- This piece holds the foot of a toy robot's shoulder post, and must stop the post from turning.
- All positions in mm from the centre of a stub under a cross brick. The stub stays in place but can turn in the brick's round hole. x runs outward and y backward.
- Stub at x = 0 and post at x = 24: both cross-shaped, 4.75 across, ribs 1.8.
- A 4.75 mm drive shaft turns at x = 8, at up to 115 rpm. It must run free.
- Plates leave room from y = -3.8 to y = 4.1. The brick lies 0.1 mm above the top of the stub's free length, and the post's end reaches 4.0 mm below the brick.
- Lifting the toy by its arm puts 1 N sideways on the post here, and twists it with 16 N mm.
- 200,000 a year, fitted by hand.

The post needs a cross bore, because a round hole would let the arm's pull spin it. So both ends, 24 mm apart, have cross bores that pinch their axles by 0.025 mm. Between them are two 4.9 mm holes. The drive shaft runs in the one at x = 8 with 0.15 mm of play; the one at x = 16 stays empty.

The shaft also keeps the link from swinging with the stub, which can turn in the brick. At worst the 16 N mm twist and the 1 N push, 24 mm out, add up to 40 N mm, which over that 8 mm puts 5 N on it.

The link is 3.9 mm thick, as the post reaches just 4.0 mm below the brick. It is 7.4 mm wide, which fits between the plates.

I mould it in ABS with a plain two-plate tool. Shallow pockets on both faces, between the holes, leave a 2 mm web and keep the walls even.

The part in build123d (millimetres):

```python
"""Link 4. The origin is the middle of the link, 12 mm outward from the stub, so the stub's bore is at x = -12 and the post's at x = 12."""

import math
from functools import cache
from build123d import *

M = 8.0  # module: pitch of studs and holes
PLAY = 0.1  # the round holes' cutters overrun the faces by this, and the bosses round all holes widen by it down to the web
DRAFT = 0.6
HOLE_D = 4.9
RECESS_D, RECESS_H = 6.2, 0.8  # its counterbore
AXLE_D, AXLE_RIB, AXLE_END = 4.75, 1.8, 0.6
CROSS_GRIP, CROSS_LAND = 0.025, 0.5  # a cross bore pinches the ribs' tips on one short land, and slides with 7 to 25 N; the kit's tools hold 0.01
CROSS_D, CROSS_RIB, LEAD_IN = AXLE_D - CROSS_GRIP, AXLE_RIB + 0.02, 0.3
THIN = 3.9
BEAM_W = 7.4
BEAM_RIM, BEAM_WEB = 1.1, 2.0
UP = (Align.CENTER, Align.CENTER, Align.MIN)
DOWN = (Align.CENTER, Align.CENTER, Align.MAX)
CUT = Mode.SUBTRACT
SIDES = (-1, 1)


def grid(nx, ny):
    return [((i - (nx - 1) / 2) * M, (j - (ny - 1) / 2) * M) for i in range(nx) for j in range(ny)]


def outline(points):
    with BuildSketch() as sketch:
        with BuildLine():
            Polyline(*points, close=True)
        make_face()
    return sketch.sketch


def turned(points):
    """The solid of revolution of an (r, z) profile."""
    with BuildPart() as solid:
        with BuildSketch(Plane.XZ):
            add(outline(points))
        revolve(axis=Axis.Z)
    return solid.part


@cache
def pin_hole(length):
    """Cutter for a hole with a counterbore at each end, centred on the origin."""
    r, big, end, step = HOLE_D / 2, RECESS_D / 2, length / 2 + PLAY, length / 2 - RECESS_H
    return turned([(0, -end), (big, -end), (big - 0.04, -step), (r, -step), (r, step), (big - 0.04, step), (big, end), (0, end)])


@cache
def cross_socket(depth, land=AXLE_END + 2 * CROSS_LAND, d=CROSS_D):
    """Cutter for a cross bore from its land at z = 0 to its mouth, which has a lead-in; in a blind bore the land reaches past the axle's round end."""
    r, flank, draft = d / 2, CROSS_RIB / 2, (depth - land) * math.tan(math.radians(DRAFT))
    side = [(flank, 0), (flank, land), (flank + draft, depth)]
    with BuildPart() as bore:
        with BuildSketch(Plane.XZ, Plane.YZ):
            add(outline(side + [(-x, z) for x, z in side[::-1]]))
        extrude(amount=M / 2, both=True)
        add(turned([(0, 0), (r, 0), (r, land), (r + draft, depth), (0, depth)]), mode=Mode.INTERSECT)
        with Locations(Location((0, 0, depth), (180, 0, 0))):
            Cone(1.3 + 2 * LEAD_IN, 1.0, 3 * LEAD_IN, align=UP)
    return bore.part


@cache
def cross_hole(length, d=CROSS_D):
    """Cutter for a cross bore right through, with its land at the origin."""
    with BuildPart() as bore:
        with Locations(Rotation(0, 0, 0), Rotation(180, 0, 0)):
            add(cross_socket(length / 2, CROSS_LAND / 2, d))
    return bore.part


def bars(paths, width):
    with BuildSketch() as sketch:
        for a, b in paths:
            SlotCenterPoint((Vector(a) + Vector(b)) / 2, b, width)
    return sketch.sketch


def beam(shape, paths, thickness, round_holes, cross_holes):
    """A beam about z = 0, cored from both faces between its holes. cross_holes: (x, y, angle)."""
    depth, thick = (thickness - BEAM_WEB) / 2, thickness > THIN
    taper, boss = 2 * DRAFT * thick, BEAM_W / 2 + (0.1 if thick else -0.2)
    with BuildPart() as coring:
        extrude(bars(paths, BEAM_W - 2 * BEAM_RIM), amount=depth, dir=(0, 0, -1), taper=taper)
        with Locations(*round_holes, *[at[:2] for at in cross_holes]):
            Cone(boss + PLAY, boss, depth, align=DOWN, mode=CUT)
        if thick:
            extrude(bars(paths, BEAM_WEB), amount=depth, dir=(0, 0, -1), taper=-taper, mode=CUT)
    with BuildPart() as part:
        extrude(shape, amount=thickness / 2, both=True, taper=taper)
        for s in SIDES:
            with Locations((0, 0, s * thickness / 2)):
                add(coring.part if s > 0 else mirror(coring.part, Plane.XY, mode=Mode.PRIVATE), mode=CUT)
        with Locations(*round_holes):
            add(pin_hole(thickness), mode=CUT)
        with Locations(*[Location((x, y), turn) for x, y, turn in cross_holes]):
            add(cross_hole(thickness), mode=CUT)
    return part.part


n = 4

holes = grid(n, 1)
paths = [(holes[0], holes[-1])]

result = beam(bars(paths, BEAM_W), paths, THIN, holes[1:-1], [(*holes[0], 0), (*holes[-1], 0)])
```
